The palm is the body of a two-finger gripper. Zero is its back face on the roll axis; x is sideways, s forward.

- Behind an 8 mm disc: a 60 mm spindle with four M5 threads at ±13.4 and ±22 mm, and two 4 mm dowels at (22, 13.4) and (−22, −13.4).
- One worm, 30 mm across, lies on the axis with its middle at s = 67. Its 35 mm bearing cups have their backs at 30.25 and 103.75. A motor sleeve of 21 mm enters from behind; a cap with two M5 screws, 48 mm apart, closes the front.
- Worm wheels, 63.5 mm across and 18 wide, turn with 27.5 mm wide finger links on 10 mm pins at x = ±41.25, s = 67. Follower links of the same width turn on 8 mm pins at x = ±83.25, s = 53. All swing outward by 56° and inward by 3.4°. A rubber wiper, 78 × 27 mm and 2 mm thick, is glued to the palm round each wheel and keeps mud off the worm.
- A camera plate sits on one flat side, two M4 at x = ±38, s = 36.

Wheel pins carry up to 6 kN. Mud and rain. 40 a year.

Worm and pins must stay in line under load, so bearing bore, pin holes and slots are cut in one block of 6061-T6.

The block is 58 mm thick. Slots of 27.8 mm take the links and leave a 15.1 mm cheek on each side. A 55 mm pin bears on 13.6 mm of each cheek, with 6,000 / (2 × 13.6 × 10) = 22 MPa.

Narrower slots, 21 mm wide, let the wheels reach the worm. The wipers lie round them on the link slots' floors, 19.6 mm off the axis. The 35 mm bore enters from the front and ends on a ledge, 2.5 mm wide, that holds the rear cup. Behind it a 30 mm hole clears the motor's sleeve.

From 48 mm off the axis outward, the link slots run right through to the back. Their end wall is 2 mm thick there and would taper to nothing beyond.

The four spindle screws sit 75 mm down long bores from the front. One dowel has a round hole, the other a slot.

The part in CadQuery (millimetres):

```python
"""Palm. The origin lies on the roll axis, 124 mm behind the back face, so z is s + 124; the camera's side faces -y."""

import math
import cadquery as cq


def grid(xs, ys):
    return [(x, y) for x in xs for y in ys]


PITCH = {3: 0.5, 4: 0.7, 5: 0.8, 6: 1, 8: 1.25, 10: 1.5, 12: 1.75}
CLEAR = {3: 3.4, 4: 4.5, 5: 5.5, 6: 6.6, 8: 9, 10: 11}
CAP_HEAD = {3: 5.5, 4: 7, 5: 8.5, 6: 10, 8: 13, 10: 16}
TAPER = {"30202": (15, 35, 11.75, 10), "30204": (20, 47, 15.25, 12), "32005": (25, 47, 15, 11.5),  # bore, outside, width, cup width
         "32008": (40, 68, 19, 14.5), "32010": (50, 80, 20, 15.5)}
LEAD_IN = 0.5  # chamfer on shaft ends and bore mouths
DOWEL_FIT = 0.02
DOWEL_SLOT = 1  # a slot is this much longer than its dowel, along the line to the other dowel
EASY = 0.02  # play of a bearing ring that stands still under its load, and is pushed home by hand
BIG_M = 4
SMALL_M = 2.5
WORM_D = {BIG_M: 36, SMALL_M: 25}  # pitch diameters
WORMS = {BIG_M: ("30204", 37, 27, 18, 93), SMALL_M: ("30202", 25, 17, 12, 67)}  # bearing, half span, half thread, stub diameter, stub's end
FINGER_TEETH = 23
SMALL_CAP_SCREWS = [(-24, 0), (24, 0)]
PALM_START, FINGER_S, PALM_END, PALM_HALF, PALM_SCREWS = 124, 191, 231, 29, grid((-13.4, 13.4), (-22, 22))
FOLLOWER_AT = (42, -14)
LINK_HALF = 13.75
PALM_DOWELS = [(22, 13.4), (-22, -13.4)]
PALM_WIDE, PALM_SLOTS = 93, (19.6, 9)  # half width; floors of the slots for the links and for the wheels
PALM_LIP = 48  # from here outward a link's slot runs right through, and its end wall stops 2 thick
FINGER_PIN = 10
CAMERA_FOOT = [(-38, 160), (38, 160)]


def oblong(x0, x1, z0, z1, half_width):
    """A block from x0 to x1 and z0 to z1, centred on y."""
    return (
        cq.Workplane("XY")
        .box(x1 - x0, 2 * half_width, z1 - z0, centered=(False, True, False))
        .translate((x0, 0, z0))
    )


def bored(plane, spots, *wall):
    """Cutters for holes that enter a plane; wall lists (diameter, depth) from the mouth inward."""
    profile = [(0, -wall[0][1])] + [(d / 2, -depth) for d, depth in wall]
    if wall[-1][0]:
        profile.append((0, -wall[-1][1]))
    cutter = cq.Workplane("XZ").polyline(profile).close().revolve(360, (0, 0, 0), (0, 1, 0)).val()
    return cq.Workplane(plane).pushPoints(spots).eachpoint(lambda loc: cutter.moved(loc), True)


def tapped(plane, spots, d, depth, run_out=2):
    """A blind thread, drilled deeper by its run-out, in pitches."""
    core, floor = round(d - PITCH[d], 1), depth + run_out * PITCH[d]
    return bored(plane, spots, (d, 0), (d, depth), (core, depth), (core, floor), (0, floor + 0.3 * core))


FINGER_X = (SMALL_M * FINGER_TEETH + WORM_D[SMALL_M]) / 2
PALM_FACE = cq.Plane((0, -PALM_HALF, 0), (1, 0, 0), (0, -1, 0))
PALM_BACK = cq.Plane((0, 0, PALM_START), (1, 0, 0), (0, 0, -1))
PALM_FRONT = cq.Plane((0, 0, PALM_END), (1, 0, 0), (0, 0, 1))
PALM_PIVOTS = [(FINGER_X, FINGER_S), (FINGER_X + FOLLOWER_AT[0], FINGER_S + FOLLOWER_AT[1])]

half = [(27, PALM_START), (27, 142), (PALM_WIDE, 164), (PALM_WIDE, 188), (50, 210), (33, PALM_END)]
slot = LINK_HALF + 0.15

palm = (
    cq.Workplane("XZ")
    .polyline(half + [(-x, z) for x, z in half[::-1]])
    .close()
    .extrude(PALM_HALF, both=True)
)
for height, radius in ((142, 10), (164, 8), (188, 8), (210, 12)):
    palm = palm.edges("|Y").filter(lambda e: abs(e.Center().z - height) < 0.01).fillet(radius)

# slots for the links and for the wheels
for pocket in (
    oblong(PALM_SLOTS[0], 100, FINGER_S - 40, FINGER_S + 60, slot).edges("|X").fillet(10),
    oblong(PALM_LIP, 100, FINGER_S - 60, FINGER_S + 60, slot),
    oblong(PALM_SLOTS[1], 20, FINGER_S - 30, FINGER_S + 30, 10.5).edges("|X").fillet(10),
):
    palm = palm.cut(pocket).cut(pocket.mirror("YZ"))

# pivot pins
for (x, s), d in zip(PALM_PIVOTS, (FINGER_PIN, 8)):
    palm = palm.cut(
        cq.Workplane("XZ")
        .pushPoints([(x, s), (-x, s)])
        .circle((d - DOWEL_FIT) / 2)
        .extrude(PALM_HALF, both=True)
    )

# bearing seat, and the bore behind it
bearing, half_span = WORMS[SMALL_M][:2]
seat = TAPER[bearing][1] + EASY
seat_depth = PALM_END - FINGER_S + half_span + TAPER[bearing][2]
palm = palm.cut(bored(PALM_FRONT, [(0, 0)], (seat + 2 * LEAD_IN, 0), (seat, LEAD_IN), (seat, seat_depth)))
palm = palm.cut(cq.Workplane("XY", origin=(0, 0, PALM_START)).circle(15).extrude(35))

# a reamed hole locates on the first dowel, and a slot that points at it clocks on the second
(x0, y0), (x1, y1) = PALM_DOWELS
palm = palm.cut(bored(PALM_BACK, [(x0, -y0)], (4, 0), (4, 8), (0, 8 + 0.3 * 4)))
palm = palm.cut(
    cq.Workplane("XY", origin=(0, 0, PALM_START))
    .center(x1, y1)
    .slot2D(4 + DOWEL_SLOT, 4 + DOWEL_FIT, math.degrees(math.atan2(y0 - y1, x0 - x1)))
    .extrude(8)
)

# screws
head = CAP_HEAD[5] + 1
palm = palm.cut(
    bored(PALM_FRONT, PALM_SCREWS, (head, 0), (head, 75), (CLEAR[5], 75), (CLEAR[5], PALM_END - PALM_START))
)
palm = palm.cut(tapped(PALM_FRONT, [(-y, x) for x, y in SMALL_CAP_SCREWS], 5, 9))
palm = palm.cut(tapped(PALM_FACE, CAMERA_FOOT, 4, 8))

result = palm
```
